The rear of a 32 mm air cylinder has to be closed against 7 bar, and the same piece stops the piston, which lands with up to 508 N. Measured from the cylinder's rear face, the seat is 35 mm in diameter and ends at 7.7 mm, a circlip bears at 3.1 mm with lugs that reach in to 26 mm diameter, and a mounting plate fills the first 1.3 mm; the piston's flat face, which has a 12 mm recess, must stop at 8.6 mm, and air enters at the wall from 6.7 mm on. We need 1,500 a year, for greased air service at 0 to 60 °C.

At 7 bar the plug pushes on the circlip with 0.7 × 962 = 673 N, a light load, so 6061-T6 turned from bar is enough.

The disc is 34.9 mm in diameter and 4.5 mm thick, which leaves 0.1 mm before the seat's end. Its groove is 32.6 mm in diameter and 2.1 mm wide, for a 32 × 1.5 mm O-ring squeezed by 0.3 mm. The groove ends 6.4 mm from the rear face, so the air enters on the pressure side of the seal.

A 22 mm nose stands 1 mm proud and stops the piston at 8.6 mm. Round it a 1 mm gap stays open, so air reaches the piston's face at once. The landing ring has about 240 mm², so 508 N makes 2 MPa. A 22 mm hub at the rear passes inside the circlip's lugs and clears the mounting plate by 0.3 mm.

The part in CadQuery (millimetres):

```python
"""Bore plug, with its nose up; z = 0 is the disc's rear face, which lies on the circlip 3.1 mm from the cylinder's rear face."""

import cadquery as cq

LEAD = 0.4  # lead-in chamfers
PLUG_D, PLUG_T = 34.9, 4.5
PLUG_GROOVE_D, PLUG_GROOVE_W = 32.6, 2.1  # for an O-ring 32 x 1.5
PLUG_HUB_D, PLUG_HUB_L, PLUG_NOSE_L = 22, 1.5, 1


def turned(points):
    """Round piece from its half section, as (radius, height)."""
    return cq.Workplane("XZ").polyline(points).close().revolve(360, (0, 0), (0, 1))


def plug_section():
    r, hub, land = PLUG_D / 2, PLUG_HUB_D / 2, (PLUG_T - PLUG_GROOVE_W) / 2
    top = PLUG_T + PLUG_NOSE_L
    return [(0, -PLUG_HUB_L), (hub - LEAD, -PLUG_HUB_L), (hub, LEAD - PLUG_HUB_L), (hub, 0), (r, 0), (r, land), (PLUG_GROOVE_D / 2, land), (PLUG_GROOVE_D / 2, PLUG_T - land),
            (r, PLUG_T - land), (r, PLUG_T - LEAD), (r - LEAD, PLUG_T), (hub, PLUG_T), (hub, top - LEAD), (hub - LEAD, top), (0, top)]


result = turned(plug_section())
```
